A robot's base has an opening in its roof, through which two back-up cells are changed while the power is on. This part closes the opening and carries the cells on its inner side. Datum: centre of the opening, on the roof's outer face.

- Opening 88 (x) × 94 (y) mm, corners R6, in a 5 mm roof.
- Four M3 threads in the roof at (±38, ±51.5).
- Cell holder underneath, 45 g with cells. Its 3 mm floor has countersunk holes for M3 × 6 screws at (−10, 32.5) and (10, −32.5).
- A connector flange begins at x = −51.5. The roof ends at x = +52, its last 3 mm rounded.
- No screw may stand proud to catch a sleeve or sling.
- 230 V wiring runs under the opening. The roof is earthed, and a metal hatch must be earthed to it through its screws.
- Indoors, opened with a hand tool. 150 a year.

The hatch only has to cover the opening, hold 45 g and stay flat, so a laser-cut plate of 5052, 3 mm thick, is enough. It needs no folds, and is painted except in the four countersinks. These are masked and stay bare, and their screws go in without thread lock, so that they earth the hatch to the roof.

At 98 × 112 mm it laps the roof by 5 mm in x and 9 mm in y. The wider lap carries the four screws, midway between the opening's edge and the hatch's. In x it stops 2.5 mm short of the connector and ends where the roof's rounding begins.

The thickness follows from the screws. An M3 countersink is 1.7 mm deep, which leaves 1.3 mm of straight hole below the flush head. The holder's M3 × 6 screws pass 3 mm of holder floor and fill the other 3 mm in the hatch. That is six turns of thread, ample for two cells, and no screw end stands proud outside. The two tapped holes lie diagonally, as the holder's do.

The model, in build123d:

```python
"""Battery hatch."""

import math
from build123d import *

CLEAR = {3: 3.4, 4: 4.5, 5: 5.5, 6: 6.6, 12: 13.5}
SINK = 2.24  # ISO 10642: head over thread
UP, DOWN = 1, -1


def four(dx, dy, x=0, y=0):
    return [(x + i * dx, y + j * dy) for i, j in ((1, 1), (-1, 1), (-1, -1), (1, -1))]


HATCH_L = 98
HATCH_W = 112
HATCH_R = 6
HATCH_SCREWS = four(38, 51.5)
HOLDER_SCREWS = [(-32.5, 10), (32.5, -10)]
HATCH_TAPPED = [(-y, -x) for x, y in HOLDER_SCREWS]
LID_T = 3


def broken(points):
    """An outline with its chamfers: a corner (a, b, c) is broken by c."""
    out = []
    for k, p in enumerate(points):
        if len(p) == 2:
            out.append(p)
            continue
        for q in (points[k - 1], points[(k + 1) % len(points)]):
            share = p[2] / math.dist(p[:2], q[:2])
            out.append((p[0] + (q[0] - p[0]) * share, p[1] + (q[1] - p[1]) * share))
    return out


def section(points):
    """Half the section of a turned shape, from (diameter, z) or (diameter, z, chamfer)."""
    with BuildSketch(Plane.XZ) as half:
        with BuildLine():
            Polyline(*broken([(p[0] / 2, *p[1:]) for p in points]), close=True)
        make_face()
    return half.sketch


def turned(points):
    with BuildPart() as piece:
        revolve(section(points), Axis.Z)
    return piece.part


def oblong(long, wide, r, x=0, y=0, z=0):
    with BuildSketch(Plane.XY.offset(z)) as outline:
        with Locations((x, y)):
            RectangleRounded(long, wide, r)
    return outline.sketch


def plain(d, depth):
    return [(d, 0), (d, depth)]


def countersunk(m, depth):
    return [(SINK * m, 0), (CLEAR[m], (SINK * m - CLEAR[m]) / 2), (CLEAR[m], depth)]


def bore_along(starts, way, shape):
    """Holes of a shape, (diameter, depth) from the mouth on, in the piece that is being built."""
    cutter = turned([(0, 0), *shape, (0, shape[-1][1])])
    with Locations(*[Plane(start, z_dir=way) for start in starts]):
        add(cutter, mode=Mode.SUBTRACT)


def holes(spots, z, way, shape):
    bore_along([(x, y, z) for x, y in spots], (0, 0, way), shape)


def hatch_outline():
    return oblong(HATCH_L, HATCH_W, HATCH_R)


with BuildPart() as hatch:
    extrude(hatch_outline(), amount=LID_T)
    holes(HATCH_SCREWS, LID_T, DOWN, countersunk(3, LID_T))
    holes(HATCH_TAPPED, 0, UP, plain(3, LID_T))

result = hatch.part
```
